A hobby servo hangs shaft down and swings the head of a ball launcher from side to side. This gear sits on its output. Heights count down from the end of the boss round the servo's output shaft.

- Output: 25-tooth spline, 5.9 mm across, from 0.1 to 4.0 mm, with an M3 thread in its end for a 6 mm long screw with a 5.6 mm head.
- Driven gear: an acetal sector of a 45-tooth wheel, module 1, 20°, no profile shift, axis 31.5 mm away, teeth from 2.0 to 8.0 mm.
- A fixed deck lies at 12 mm.
- Ratio 2.5:1; it turns 50° each way and reverses after most shots.
- Torque up to 0.3 N m at stall.
- Removable for service.
- 10,000 a year.

Centre distance and ratio give 18 teeth of module 1, just enough to avoid undercut without profile shift. At stall the tooth force is 0.3/0.009 = 33 N. Over the 6 mm of shared width that makes about 18 MPa at the root, which nylon takes even when damp. Nylon also pairs well with the acetal sector. The gear is injection moulded, with teeth and spline in one mould half so that they run true to each other.

It is 7.5 mm long. The teeth cover the sector's full width, and the extra 1.5 mm reaches up toward the servo to give the spline socket its 3.5 mm depth. From below, a recess 2 mm deep takes most of the screw's head. Between socket and recess a 2 mm web remains, with a 3.3 mm hole, and the screw clamps that web against the end of the output.

The part in FreeCAD (millimetres):

```python
"""Servo pinion. z = 0 is its lower face, 8.0 mm below the end of the servo's boss; z points up, toward the servo."""

import math
import FreeCAD as App
import Part
from FreeCAD import Vector

CLEAR_D = 3.3
SWING_MODULE = 1
SERVO_TEETH = 18
SECTOR_FACE = 6


def tan(angle):
    return math.tan(math.radians(angle))


def polar(radius, angle):
    return Vector(radius * math.cos(math.radians(angle)), radius * math.sin(math.radians(angle)), 0)


def outline(*points):
    """A closed face of lines; a point in a list of its own is the middle of an arc."""
    edges, here, via = [], points[0], None
    for point in (*points[1:], points[0]):
        if isinstance(point, list):
            via = point[0]
            continue
        curve = Part.LineSegment(here, point) if via is None else Part.Arc(here, via, point)
        edges.append(curve.toShape())
        here, via = point, None
    return Part.Face(Part.Wire(edges))


def teeth(module, count):
    """Points of involute teeth, 20 degrees, with a tooth on the x axis."""
    pitch = module * count / 2
    base, tip, root = pitch * math.cos(math.radians(20)), pitch + module, pitch - module * 1.25
    unwound = lambda r: math.degrees(math.sqrt(max((r / base) ** 2 - 1, 0)) - math.acos(min(base / r, 1)))
    half = math.degrees((math.pi / 2 - 0.09) / count) + unwound(pitch)  # backlash 0.18 module a pair
    start = max(base, root)
    mid, points = (start + tip) / 2, []
    for k in range(count):
        at = lambda r, side: polar(r, k * 360 / count + side * (half - unwound(r)))
        foot = lambda side: [at(root, side)] * (root < start)
        points += [*foot(-1), at(start, -1), [at(mid, -1)], at(tip, -1), at(tip, 1), [at(mid, 1)], at(start, 1), *foot(1)]
    return points


def spline_shape():
    """Servo output spline, 25 teeth on 5.9."""
    return outline(*[polar(2.95 - 0.25 * (k % 2), k * 7.2) for k in range(50)])


face = SECTOR_FACE + 1.5
pinion = outline(*teeth(SWING_MODULE, SERVO_TEETH)).extrude(Vector(0, 0, face))
pinion = pinion.cut(spline_shape().translated(Vector(0, 0, face - 3.5)).extrude(Vector(0, 0, 3.5)))
pinion = pinion.cut(Part.makeCone(9.5 / 2, 9.5 / 2 - 2 * tan(3), 2))
pinion = pinion.cut(Part.makeCylinder(CLEAR_D / 2, face))

result = pinion
Part.show(result)
```
